Between a robot's elbow joint and its forearm tube the arm turns a right angle, with wires passing inside. The joint's axis is z, the forearm's is x, and they cross at the origin. Both neighbours offer 80 mm spigots, the joint's starting at z = 48.5 mm and the forearm's at x = 66.8 mm, with a step at x = 80 mm. Each has fifteen radial M4 threads in 22.5° steps, at z = 53.75 and x = 71.75 mm, and a 5 mm radial dowel in the sixteenth place: 45° from +x towards +y on the joint, 45° from −z towards +y on the forearm. The joint's housing, 97 mm outside with a 93 mm bore, turns from z = 57.5 mm on. At the back, an M4 screw holds a hose guide at x = −5, z = −38 mm, leaning 32° from −z towards −x. Peak load is 107 N m, sealing IP65, volume 1,500 a year.

A hollow right-angle bend cannot be turned, and milling one from solid wastes most of the block. At 1,500 a year a gravity die with a sand core pays, in A356. Only the two collars and the holes are machined, and the outside is painted.

The bend has a 50 mm centre-line radius, 96 mm outside diameter and a 4.5 mm wall. As a straight tube it would see about 4 MPa at 107 N m; the tight inner curve raises that, but the margin is large.

Under each collar the wall thickens inward. The joint's spigot rests on the shoulder this forms; the forearm's step rests on the collar's end. The dowel holes are slots along the axis, so these faces alone set the lengths. Only the joint's collar has an X-ring groove, since the forearm does not turn in its seat.

The hose guide sits on a boss 6 mm high. Its drilling, 7.6 mm deep, stays inside the 10.5 mm of metal there and does not open the arm to water.

The model, in CadQuery:

```python
"""Elbow bend."""

import math
import cadquery as cq

UPPER_ARM_OFFSET, FOREARM_OFFSET = 135, 15  # centre lines of upper arm and forearm, beside the axis of the joint at the arm's base
PIN_PLAY = 0.05
DOWEL_SLOT = 0.6  # a collar's dowel has this much room along the axis
X_RING_GLAND = (2.1, 1.58)
X_RING_IN = 0.8
PORT_STEP = 0.5  # a side port is this much slimmer than its barrel
RING_DEPTH = 2.5
LIP_WALL = 2
SPIGOT_STOP, STOP_WIDTH = 1.5, 2.5  # the shoulder inside a collar
M4, M4_PITCH, M4_CLEARANCE = 4, 0.7, 4.5
LOW_HEAD = 2.8  # height (DIN 7984)
HEAD_SUNK = 0.2  # how far a head lies below the face
COLLAR_COUNTERBORE = 7.3  # narrow, to stay between the collar's shoulder and the joint's housing
CHAMFER = 0.5

r = 48.5  # barrel
lip = -62.5  # z of the barrel's open end
seam = 4.5 + 3  # rubber seam ring, and the slide ring's shoulder beside it
reach = seam - lip  # to the shoulder of the next link
collar = 12
collar_r = r - RING_DEPTH
spigot_r = 40
x_ring_r = r - LIP_WALL - X_RING_GLAND[1]
output_screws = 16
dowel_d, dowel_angle = 5, 45
join_sunk = LOW_HEAD + HEAD_SUNK
join_angles = [a for k in range(output_screws) if (a := k * 360 / output_screws) != dowel_angle]

BEND_R = UPPER_ARM_OFFSET - FOREARM_OFFSET - reach
BEND_PORT, BEND_WALL = 68, 4.5
NECK_ARC = 40  # inside the bend, the thick wall under the first collar ends this far round
BOSS_R, BOSS_HIGH, BOSS_ANGLE = 7, 6, 212  # for the hose's guide on the back of the elbow
CLIP_THREAD = 6.2
HOLE_DEPTH = 8

outer = r - PORT_STEP


def bend_body(r):
    """A quarter bend from the elbow joint's axis into the forearm's, between the two shoulders."""
    port = (
        cq.Workplane(cq.Plane(origin=(BEND_R, 0, 0), xDir=(0, 0, 1), normal=(1, 0, 0)))
        .circle(r)
        .extrude(BEND_PORT - BEND_R)
    )
    return (
        cq.Workplane("XY", origin=(0, 0, BEND_R))
        .circle(r)
        .revolve(90, (BEND_R, 0), (BEND_R, -1))
        .union(port)
    )


def radial(depth):
    """A workplane that looks outward, this deep below the collar's outside."""
    return cq.Workplane("YZ", origin=(collar_r - depth, 0, seam / 2))


# A collar from its outer shoulder, over its end, to the stop for the spigot, and the thick wall below
neck = (
    cq.Workplane("XZ")
    .polyline([
        (collar_r, 0),
        (collar_r, collar - CHAMFER),
        (collar_r - CHAMFER, collar),
        (spigot_r + CHAMFER, collar),
        (spigot_r, collar - CHAMFER),
        (spigot_r, -SPIGOT_STOP),
        (spigot_r - STOP_WIDTH, -SPIGOT_STOP),
        (spigot_r - STOP_WIDTH, -4),
        (outer - 3, -11),
        (outer - 3, -2),
    ])
    .close()
    .revolve(360, (0, 0), (0, 1))
)

# The radial screws draw the collar onto the spigot; the one dowel between them clocks the link
screw_hole = (
    radial(HOLE_DEPTH).circle(M4_CLEARANCE / 2).extrude(HOLE_DEPTH)
    .union(radial(join_sunk).circle(COLLAR_COUNTERBORE / 2).extrude(join_sunk))
)
for angle in join_angles:
    neck = neck.cut(screw_hole.rotate((0, 0, 0), (0, 0, 1), angle))
slot_width = dowel_d + PIN_PLAY
dowel_slot = radial(HOLE_DEPTH).slot2D(DOWEL_SLOT + slot_width, slot_width, 90).extrude(HOLE_DEPTH)
neck = neck.cut(dowel_slot.rotate((0, 0, 0), (0, 0, 1), dowel_angle))

# The first collar turns, and has an X-ring's groove
x_ring_groove = (
    cq.Workplane("XY", origin=(0, 0, seam + X_RING_IN))
    .circle(collar_r)
    .circle(x_ring_r)
    .extrude(X_RING_GLAND[0])
)
arc = math.radians(NECK_ARC)
neck_side = (
    cq.Workplane(cq.Plane(origin=(BEND_R, 0, BEND_R), xDir=(0, 1, 0), normal=(-math.sin(arc), 0, math.cos(arc))))
    .rect(400, 400)
    .extrude(200)
)
first_neck = neck.cut(x_ring_groove).translate((0, 0, BEND_R)).intersect(neck_side)
second_neck = neck.rotate((0, 0, 0), (0, 1, 0), 90).translate((BEND_PORT, 0, 0))

boss_angle = math.radians(BOSS_ANGLE)
boss_x, boss_z = math.sin(boss_angle), math.cos(boss_angle)
boss_top = BEND_R + outer + BOSS_HIGH
HOSE_BOSS = cq.Plane(
    origin=(BEND_R + boss_top * boss_x, 0, BEND_R + boss_top * boss_z),
    xDir=(boss_z, 0, -boss_x),
    normal=(boss_x, 0, boss_z),
)
hose_boss = cq.Workplane(HOSE_BOSS).circle(BOSS_R).extrude(-(BOSS_HIGH + 2))

# Blind thread, with two pitches of tap drill below it
thread = cq.Workplane(HOSE_BOSS).circle(M4 / 2).extrude(-CLIP_THREAD)
tap_drill = cq.Workplane(HOSE_BOSS).circle((M4 - M4_PITCH) / 2).extrude(-(CLIP_THREAD + 2 * M4_PITCH))

bend = (
    bend_body(outer)
    .cut(bend_body(outer - BEND_WALL))
    .union(first_neck)
    .union(second_neck)
    .union(hose_boss)
    .cut(thread)
    .cut(tap_drill)
)

result = bend
```
